This panel closes the rear of a robot below its cover, 600 a year; the front needs the same shape with a few more holes. From the floor and the panel's outer face: it is screwed to an upright steel face 55 mm further in, with M5 threads 230 mm up, at ±55 and ±135 mm across. Two casters swivel about axes at ±203 mm, 127 mm in; their wheels sweep a radius of 102 mm and reach 125 mm up. Scanner beams pass 191 mm up, from an axis 48 mm in, and must stay free. A 38 mm wide light strip lies below them and needs a lead. Feet knock the panel; a steel bracket stands 9 mm behind its face, within ±94 mm. From ±208 mm at the face, 45° lines run in towards the middle; beyond them a scanner takes one corner and a cover the other. At least 50 mm must stay free above the floor.

Two ends share one shape, so one forming mould makes 1,200 panels a year; an injection mould for so large a panel would cost far more. The panel is vacuum-formed from white ABS, about 3 mm thick, and trimmed on a router.

The face rises from 56 mm to a ledge at 179 mm. The ledge runs in 52 mm, which carries the light strip and keeps the wall behind it clear of the beams. It slopes by 3°, the draft that frees the panel from its mould. From there a flange goes up to 240 mm for the screws.

Two arches, 144 mm high at the face and, with the draft, 142.5 mm at their inner edge, pass over the caster wheels with 17.5 mm to spare. Their edges turn in by 28 mm, which stiffens the cut-away face. The screw holes are 7 mm for M5, so that the ABS can shrink and swell. An 8 mm hole in the ledge takes the light's lead.

The model, in CadQuery:

```python
"""Rear skirt. The origin is on the floor, in the plane of the outer face; X runs along the panel, Y up (heights are named _Z) and Z out of the face."""

from math import cos, radians, tan
import cadquery as cq

WALL, DRAFT = 3, 3
SLOPE = tan(radians(DRAFT))
SKIRT_X = 280
CORNER_CUT = 72
END_HALF = SKIRT_X - CORNER_CUT
END_BELLY = 102
HEM_Z, ARCH_Z, LEDGE_Z, FLANGE_Z = 56, 144, 179, 240
LEDGE_DEPTH, MITRE_DEPTH, RETURN_DEPTH = 52, 48, 28
LEDGE_R, ROOT_R, ARCH_R, LIP_R = 9, 4, 55, 5
SKIRT_SCREW_Z = 230
END_SCREWS = (-135, -55, 55, 135)
SKIRT_HOLE = 7
BAND_DEPTH = 28
LEAD_HOLE = 8
LEFT = (1, 0, 0)


def skirt_body(half, belly, inset):
    """A skirt as a solid, before trimming: face, ledge, set-back flange and two caster arches."""
    over = 15
    deep, end = LEDGE_DEPTH + over, half + over
    flange = LEDGE_DEPTH + inset
    ledge_z = LEDGE_Z - inset / cos(radians(DRAFT))
    root = (ledge_z + flange * SLOPE, -flange)
    edge = (ledge_z + inset * SLOPE, -inset)
    x, z, r = belly - inset, ARCH_Z + inset, ARCH_R + inset

    body = (
        cq.Workplane("YZ")
        .polyline([
            (HEM_Z - over, -deep),
            (FLANGE_Z + over, -deep),
            (FLANGE_Z + over, -flange),
            root,
            edge,
            (HEM_Z - over, -inset),
        ])
        .close()
        .extrude(end)
        .edges(cq.selectors.NearestToPointSelector((end / 2, *root)))
        .fillet(ROOT_R + inset)
        .edges(cq.selectors.NearestToPointSelector((end / 2, *edge)))
        .fillet(LEDGE_R - inset)
    )
    arch = (
        cq.Workplane("YX")
        .moveTo(0, x)
        .lineTo(z - r, x)
        .tangentArcPoint((r, r))
        .lineTo(z, end + over)
        .lineTo(0, end + over)
        .close()
        .extrude(deep + 1, taper=DRAFT)
    )
    lip = cq.selectors.BoxSelector((x - 1, HEM_Z - over + 1, -inset - 1), (end + over, z + 1, 1))
    return (
        body.cut(arch)
        .faces(">Z")
        .edges(lip)
        .fillet(LIP_R - inset)
        .mirror("YZ", union=True)
    )


LEDGE = cq.Plane((0, LEDGE_Z + BAND_DEPTH * SLOPE, -BAND_DEPTH), LEFT, (0, 1, SLOPE))  # under the light band; its Y points inward
half = END_HALF
belly = END_BELLY
screws = END_SCREWS

back = LEDGE_DEPTH + WALL + 1
end = [(half - WALL, 1), (half - WALL, -WALL), (half - MITRE_DEPTH, -MITRE_DEPTH), (half - back + 1, -MITRE_DEPTH), (half - back + 1, -back)]

panel = skirt_body(half, belly, 0).cut(skirt_body(half, belly, WALL))

# the ledge is mitred; face and flange end square
panel = panel.intersect(
    cq.Workplane("XZ")
    .workplane(offset=-HEM_Z)
    .polyline(end + [(-x, z) for x, z in end[::-1]])
    .close()
    .extrude(HEM_Z - FLANGE_Z)
)

# the arch returns stop short of the casters
panel = panel.cut(
    cq.Workplane("XY", origin=(0, 0, -RETURN_DEPTH - back))
    .box(2 * half, (ARCH_Z + LEDGE_Z) / 2, back, centered=(True, False, False))
)

panel = panel.cut(
    cq.Workplane("XY")
    .pushPoints([(x, SKIRT_SCREW_Z) for x in screws])
    .circle(SKIRT_HOLE / 2)
    .extrude(-back)
)

# for the light strip's lead
panel = panel.cut(cq.Workplane(LEDGE).circle(LEAD_HOLE / 2).extrude(-2 * WALL))

result = panel
```
